Each deck roller of a pallet vehicle turns on a fixed shaft, which is what you are to design. There are eleven on each vehicle, 1100 a year.

The shaft sits between two upright steel webs, 5 thick. They stand 1401 apart until the end bolts draw them in by 1 mm. Each web has an open slot, 12.5 wide, so the roller can be dropped in from above with M12 bolts already in its ends.

Two 6305 bearings, bore 25, sit with their middles 685.5 from the middle of the shaft. A loose tube with a bore of 26 lies between their inner rings and has to slide on from one end, as do the bearings. Between each bearing and its web lies a spacer, a loose ring 5.5 long.

When a pallet tips off the deck, one bearing takes 10.3 kN. The shaft does not turn.

Since the bearings and the tube all slide over the full length, the shaft has one diameter and no shoulders. Drawn C45 bar, 25 h9, already has the size that the bearings need. It is only sawn, faced square to 1400, tapped and given a lead-in at each end, with nothing to turn between.

The M12 threads are 24 deep and reach below the bearings, so I count that section as hollow. The bolts rest in the webs, whose middle lies 17 mm from that of the bearing: 10.3 kN × 17 mm / 1.45 cm³ = 121 MPa, which C45 bears easily.

The flat ends matter more. The bolts pull the webs hard against them, and this clamping keeps the long thin bar from leaning in its bearings under load. How well it does so with the full load on one roller is to be tested. The lead-in, 0.45 by 1.5, guides the bearings on.

The model, in build123d:

```python
"""Roller spindle. The inner rings and the distance tube slide on it; each bearing takes the thrust toward its own end, through a spacer to the web."""

from build123d import *

TAP_DRILL, UNDER_THREAD = {10: 8.5, 12: 10.25}, 5
WEB_Y = 700
SPINDLE_D = 25
Z = Vector(0, 0, 1)
UP = (Align.CENTER, Align.CENTER, Align.MIN)
BOTH = (-1, 1)


def holes(d, depth, way, points):
    """Round holes that enter at the points and run along way."""
    with Locations(*[Plane(tuple(p), z_dir=way).location for p in points]):
        Cylinder(d / 2, depth, align=UP, mode=Mode.SUBTRACT)


def tapped(d, depth, way, point):
    """A blind thread and the drilled hole under it."""
    holes(d, depth, way, [point])
    holes(TAP_DRILL[d], depth + UNDER_THREAD, way, [point])


def outline(points, plane=Plane.XY):
    with BuildSketch(plane) as sketch:
        with BuildLine():
            Polyline(*points, close=True)
        make_face()
    return sketch.sketch


def half_section(points):
    """Points (radius, z), to be revolved about z."""
    return outline(points, Plane.XZ)


AXLE_THREAD = 24
SPINDLE_END = [(SPINDLE_D / 2 - 0.45, WEB_Y), (SPINDLE_D / 2, WEB_Y - 1.5)]

half = [(0, WEB_Y), *SPINDLE_END]
with BuildPart() as spindle:
    revolve(half_section(half + [(r, -z) for r, z in half[::-1]]), Axis.Z)
    for s in BOTH:
        tapped(12, AXLE_THREAD, Z * -s, (0, 0, s * WEB_Y))

result = spindle.part
```
